- Service door and control panel at the back of a delivery robot's base, 50 a year. It must come straight off, with the skirt's corner pieces left in place.
- Datum: middle of the door; heights from the floor, mm; x positive to the robot's left, seen facing its direction of travel.
- Corner pieces end at x = ±125; their foot, and the skirt's, is at height 30.
- Four blocks with M4 threads at x = ±96, heights 47.5 and 327.5, behind the door.
- Deck above: underside 335, top 340, with notches 109 wide, open outward, at x = ±70.5.
- At height 242: 19 mm push switches at x = −65 and −20, a charging socket with 16 mm thread at x = 15.
- A camera, 90 × 25 across its front, looks out at height 290, 40° below level; the middle of its front lies 4.8 behind the door's outer face. Its holder takes two 2.9 mm screws at x = ±22, height 319.
- The electronics inside give off at most 48 W on average. They stand on a deck at heights 217 to 221, whose edge stops 19 short of the door.

People press switches and pull charging plugs here, and screws are undone at every service. That calls for 3 mm aluminium: laser-cut, edges broken for the hand, powder coated.

At 249 mm it is narrower than the 250 mm between the corner pieces, so nothing overlaps it and it draws straight back. Two tabs close the deck's notches, which are open outward. The four M4 screws pass 5.5 mm holes; that freedom lets the fitter even out the two 0.5 mm seams.

Switches and socket get 0.5 mm over their threads. The camera's window is 96 × 31 mm, 3 mm larger than its front all round, because the tilted camera's upper edge pokes through it. The tilt uses up most of that at the top: where the camera's upper side crosses the door's inner face, 0.5 mm is left, so the fitter sees that it doesn't touch before tightening the holder.

Eleven upright slots, 50 × 5 mm, open about 2,700 mm² for cool air in the middle of the door, clear of the controls. They lie below the electronics, so the warm air leaves higher up, through the camera's window, where about 1,000 mm² stays open under the camera. At 25 K above the room that draught carries only about 5 W. The skirt and the top deck round the electronics, 0.4 m² at some 4 W/m²K, pass about 40 W, and the deck under them the rest.

The part in build123d (millimetres):

```python
"""Rear panel."""

from build123d import *

BASE = 460
CORNER_WALL = 3
SEAM = 125  # from the middle of a side to the corner piece
SKIRT_FOOT, SKIRT_TOP = 30, 340
PANEL_T = 3
PANEL_FACE = BASE / 2 - CORNER_WALL - 0.2
PANEL_LAP = 8  # of a panel behind its corner piece
PLAY = 0.3
TAB_W, TAB_PITCH, PANEL_GAP = 109, 141, 0.5  # notches in the top deck for the panels' tabs
BLOCK = 15
BLOCK_X = 96
CORNER_LIFT, CORNER_GAP = 4, 1  # a corner is offered up so much too low, and its ribs clear the decks by the gap
INSET_W, INSET_H, INSET_Z = 86, 24, 57  # window of the side camera
VENTS, VENT_PITCH, VENT_L, VENT_W, VENT_Z = 11, 14, 50, 5, 165  # in the rear panel
FLOOR_Z = 32
FLOOR_T = 8
FLOOR_TOP = FLOOR_Z + FLOOR_T
CASTOR_H = 100
BRIDGE_T = 3
BRIDGE_TOP = CASTOR_H + BRIDGE_T
PILLAR_L = 114
DECK_T = 4
DECK_Z = BRIDGE_TOP + PILLAR_L
DECK_TOP = DECK_Z + DECK_T
ROOF_Z = DECK_TOP + PILLAR_L  # underside of the top deck
RIB_FOOT = FLOOR_TOP + CORNER_LIFT + CORNER_GAP
PANEL_FOOT, PANEL_TOP, EAR_Z = SKIRT_FOOT + 1, ROOF_Z - PLAY, RIB_FOOT + 3
REAR_EYE_Z = 290
REAR_WINDOW = (96, 31, 6)
HOOD_SCREWS = 44
HOOD_SCREW_Z = 319
CONTROLS_Z, START_X, SWITCH_X, CHARGE_X = 242, -65, -20, 15  # on the rear panel
SWITCH_D = 19
CHARGE_THREAD = 16
CLEAR = {3: 3.4, 4: 4.5, 5: 5.5, 6: 6.6}
SIDES = (1, -1)


def paired(*points):
    return [(s * x, y) for x, y in points for s in SIDES]


BLOCKS = [(s * BLOCK_X, PANEL_FACE - PANEL_T - BLOCK / 2) for s in SIDES]
BLOCK_LEVELS = (FLOOR_TOP + BLOCK / 2, ROOF_Z - BLOCK / 2)
HOOD_BOLTS = paired((HOOD_SCREWS / 2, HOOD_SCREW_Z))
DOOR_BOLTS = [(x, z) for z in BLOCK_LEVELS for x, y in BLOCKS]


def panel_outline(kind):
    """Seen from outside: x runs to the robot's right, against the brief's, and y up from the floor. The ears stand on the corners' ledges, and the top deck backs the tabs. The rear one has no ears: it comes straight off."""
    with BuildSketch() as outline:
        with Locations((0, (PANEL_FOOT + PANEL_TOP) / 2)):
            RectangleRounded(2 * (SEAM - PANEL_GAP if kind == "rear" else SEAM + PANEL_LAP), PANEL_TOP - PANEL_FOOT, 1)
        with Locations((0, PANEL_TOP)), GridLocations(TAB_PITCH, 0, 2, 1):
            RectangleRounded(TAB_W - 2 * PANEL_GAP, 2 * (SKIRT_TOP - PANEL_TOP), 1)
        with Locations(*[(s * (SEAM + PANEL_LAP), PANEL_FOOT) for s in SIDES]):
            Rectangle(2 * (PANEL_LAP + PLAY), 2 * (EAR_Z - PANEL_FOOT), mode=Mode.SUBTRACT)
        if kind == "camera":
            with Locations((0, INSET_Z)):
                SlotOverall(INSET_W, INSET_H, mode=Mode.SUBTRACT)
        if kind == "rear":
            for x, d in ((START_X, SWITCH_D), (SWITCH_X, SWITCH_D), (CHARGE_X, CHARGE_THREAD)):
                with Locations((-x, CONTROLS_Z)):
                    Circle((d + PANEL_GAP) / 2, mode=Mode.SUBTRACT)
            with Locations((0, REAR_EYE_Z)):
                RectangleRounded(*REAR_WINDOW, mode=Mode.SUBTRACT)
            with Locations(*HOOD_BOLTS):
                Circle(CLEAR[3] / 2, mode=Mode.SUBTRACT)
            with Locations(*DOOR_BOLTS):
                Circle(CLEAR[5] / 2, mode=Mode.SUBTRACT)  # wide for M4, so that the seams can be set
            with Locations((0, VENT_Z)), GridLocations(VENT_PITCH, 0, VENTS, 1):
                SlotOverall(VENT_L, VENT_W, rotation=90, mode=Mode.SUBTRACT)
    return outline.sketch


kind = "rear"

with BuildPart() as sheet:
    extrude(panel_outline(kind), PANEL_T)

result = sheet.part
```
